This cover closes the right end of an 83 mm actuator cylinder and backs three nested springs, 70, 53.5 and 38.5 mm outside and 58.4, 44.1 and 31.3 mm inside, which seat 27 mm out from the housing's end face and push with up to 2.3 kN. Four M6 x 40 screws on a 72 mm square must reach 30 mm into the housing, and one seal must enclose the bore and a 4 mm air passage, 40 mm to the front and 25.5 mm below the axis, that vents the spring chamber. With the cap off, an M6 x 30 bolt on the axis, through a 1.6 mm washer and a spacer that ends 9 mm out from the face, keeps the springs captive at 1,440 N; in service the piston's 78 mm rim enters 4.9 mm, the springs' moving cup, 30 mm across with a 14 mm hole that opens to 18 mm at its end, slides over the spacer to 26.4 mm out from the face, the cap may project 30.5 mm, it is hosed down, and we build 3,000 a year.

Spring seats, a tie post, a seal groove and a vent all belong to one cover, which suits die casting in A380 at 3,000 a year.

The post grows 18 mm from the floor to meet the spacer. It is 11 mm across at its tip, where the captive springs cause 1,440 / (π/4 x (11² - 6²)) = 22 MPa, and its root is rounded 4 mm because the pull turns into the floor there. Its 15 mm thread takes 13.4 mm of bolt.

Two rings on the floor, 2.5 mm high, stand between the springs and keep them apart. The room is 82 mm wide at the mouth to clear the piston's rim, then narrows round the springs, with walls of about 3 to 4 mm.

The screw heads sit 10 mm out, which leaves the required 30 mm in the housing. Pockets core out the flange between them. The seal groove loops round the air passage, and a 3.8 mm slot inside the loop joins that passage to the chamber.

CAD program (CadQuery, mm):

```python
"""Right cap. z runs out from the housing's end face, y up and x to the back."""

import cadquery as cq
from math import hypot, radians, tan

PITCH = {6: 1}
CORE = {d: round((d - p) * 20) / 20 for d, p in PITCH.items()}  # tap drills
DRAFT = 1.5


def corners(x, y):
    return [(x, y), (-x, y), (-x, -y), (x, -y)]


HOUSING_L, HOUSING_TOP, HOUSING_BOTTOM, BACK_R = 144, 53, 55, 47
SIDE_Y = 48
PAD_Y = 59
SECTION = [(27, HOUSING_TOP, 1), (-27, HOUSING_TOP, 1), (-27, 46, 1), (-SIDE_Y, 43, 1.5), (-SIDE_Y, 4, 1), (-PAD_Y, 1, 1.5), (-PAD_Y, -44, 1.5), (-35, -46, 1),
           (-35, -HOUSING_BOTTOM, 1), (35, -HOUSING_BOTTOM, 1), (35, -46, 1), (44, -44, 6), (44, 44, 7), (27, 46, 1)]  # x, y, radius
CAP_SCREWS = corners(36, 36)
GALLERY = (-40, -25.5)
VENT = (3.8, 4)
CAP_PLATE, CAP_FLANGE, CAP_SQUARE, CAP_SEAT = 8.5, 12, (87, 87, 7.5), 10
CAP_H, CAP_WALL, CAP_R, CAP_ROOM_R = 30, 3, (42.5, 38.5), (41, 39, 36.2)
CAP_POCKETS = [[(25, 50.5), (-25, 50.5), (-25, 44), (-30, 42.5), (-30, 35.5), (-22, 41.5), (-10, 46), (10, 46), (22, 41.5), (30, 35.5), (30, 42.5), (25, 44)], [(-29, -52.5), (29, -52.5), (29, -37.5), (13, -46.5), (-13, -46.5), (-29, -37.5)],
               [(-56.5, -1), (-56.5, -41.5), (-47.5, -42.5), (-47.5, 1)], [(-46, 11), (-42, 20.5), (-35.5, 30), (-46, 30)]]  # core out the flange
CAP_PINS = [(40.3, 26.5), (40.3, -26.5)]  # likewise
CAP_GROOVE, GALLERY_LOOP = (87.5, 2.7, 1.5), 4.5  # mean diameter, width, depth; it loops round the gallery
PISTON_X = 31.5
PISTON_FLOOR = 3
SPRING_RIBS, RIB = (20.6, 28), (1.8, 2.5)  # rings that keep the springs apart: radii; width, height
RETAINER_T = 3
CUP_L = 36.5
SPRING_FROM = PISTON_X + PISTON_FLOOR + RETAINER_T
TIE_D, TIE_THREAD, TIE_SPACER = 11, 15, (6.4, 10, 15)  # a post in the cap, lengthened by a spacer
TIE_ROOT = 4
TIE_SLACK = 2
TIE_X = SPRING_FROM + CUP_L - 2 * RETAINER_T - TIE_SLACK
TIE_POST = TIE_X + TIE_SPACER[2] - HOUSING_L / 2

GALLERY_R = hypot(*GALLERY)
GALLERY_PLANE = cq.Plane(origin=(0, 0, 0), xDir=(*GALLERY, 0), normal=(0, 0, 1))  # x runs out to the gallery


def drill_depth(d, thread):
    return round(thread + 1.5 * PITCH[d] + 0.05, 1)


def bosses(places, d, root, tip, draft=DRAFT):
    """Drafted round bosses along z, d across at the tip."""
    height = abs(tip - root)
    cone = cq.Solid.makeCone(d / 2 + height * tan(radians(draft)), d / 2, height, cq.Vector(0, 0, root), cq.Vector(0, 0, tip - root))
    return cq.Workplane("XY").pushPoints(places).eachpoint(lambda loc: cone.moved(loc))


def revolved(points):
    """Revolves (radius, height) points; a third number rounds that corner."""
    return cq.Workplane("XZ").placeSketch(outline(points)).revolve(360, (0, 0, 0), (0, 1, 0))


def outline(points):
    sketch = cq.Sketch().polygon([p[:2] for p in points] + [points[0][:2]])
    for x, y, r in (p for p in points if len(p) == 3):
        sketch = sketch.reset().vertices(cq.selectors.NearestToPointSelector((x, y, 0))).fillet(r)
    return sketch.reset()


def housing_section():
    return (
        outline(SECTION)
        .circle(BACK_R)
        .reset()
        .clean()
        .vertices()
        .filter(lambda v: abs(hypot(v.X, v.Y) - BACK_R) < 0.01 and abs(v.Y) > 1)
        .fillet(8)
        .reset()
    )


def spring_rib(r, root, way):
    width, height = RIB
    return revolved([(r - width / 2, root), (r + width / 2, root), (r + width / 3, root + way * height), (r - width / 3, root + way * height)])


def cap_seal(depth, grow=0):
    radius = CAP_GROOVE[0] / 2 + grow
    loop = 2 * (GALLERY_LOOP + grow)
    slot = cq.Workplane(GALLERY_PLANE).center(GALLERY_R / 2, 0).slot2D(GALLERY_R + loop, loop).extrude(depth)
    return (
        cq.Workplane(GALLERY_PLANE)
        .circle(radius)
        .extrude(depth)
        .union(slot)
        .edges("|Z")
        .filter(lambda e: abs(hypot(e.Center().x, e.Center().y) - radius) < 0.01)
        .fillet(3.5 - grow)
    )


floor = CAP_H - CAP_WALL

# flange and dome
part = cq.Workplane("XY").placeSketch(housing_section()).extrude(CAP_PLATE, taper=DRAFT)
square = cq.Sketch().rect(*CAP_SQUARE[:2]).vertices().fillet(CAP_SQUARE[2]).reset()
part = part.union(cq.Workplane("XY", origin=(0, 0, CAP_PLATE)).placeSketch(square).extrude(CAP_FLANGE - CAP_PLATE, taper=3))
part = part.union(revolved([(0, CAP_FLANGE), (CAP_R[0], CAP_FLANGE), (CAP_R[1], CAP_H, 3), (0, CAP_H)]))
part = part.cut(revolved([(0, 0), (CAP_ROOM_R[0], 0), (CAP_ROOM_R[0] - 0.4, CAP_SEAT - 1), (CAP_ROOM_R[1], CAP_FLANGE - 1), (CAP_ROOM_R[2], floor, 1.2), (0, floor)]))

# spring ribs and tie post
for r in SPRING_RIBS:
    part = part.union(spring_rib(r, floor, -1))
part = part.union(bosses([(0, 0)], TIE_D, floor, TIE_POST))
part = part.edges(cq.selectors.BoxSelector((-TIE_D, -TIE_D, floor - 1), (TIE_D, TIE_D, floor + 1), boundingbox=True)).fillet(TIE_ROOT)
post_end = cq.Workplane("XY", origin=(0, 0, TIE_POST))
part = part.cut(post_end.circle(6 / 2).extrude(TIE_THREAD))
part = part.cut(post_end.circle(CORE[6] / 2).extrude(drill_depth(6, TIE_THREAD)))

# screw holes, pockets and pins
part = part.cut(bosses(CAP_SCREWS, 6.6, 0, CAP_SEAT, 3))
part = part.cut(bosses(CAP_SCREWS, 11, CAP_FLANGE, CAP_SEAT, 6))
for pocket in CAP_POCKETS:
    part = part.cut(cq.Workplane("XY").placeSketch(outline([(x, y, 1.5) for x, y in pocket])).extrude(CAP_PLATE - CAP_WALL, taper=4))
part = part.cut(bosses(CAP_PINS, 2.7, 0, CAP_FLANGE - CAP_WALL, 3))

# seal groove and vent
_, width, depth = CAP_GROOVE
part = part.cut(cap_seal(depth, width / 2).cut(cap_seal(depth, -width / 2)))
vent = cq.Workplane(GALLERY_PLANE).center(0.9 * GALLERY_R, 0).slot2D(0.2 * GALLERY_R + VENT[0], VENT[0]).extrude(VENT[1], taper=5)
part = part.cut(vent)

result = part
```
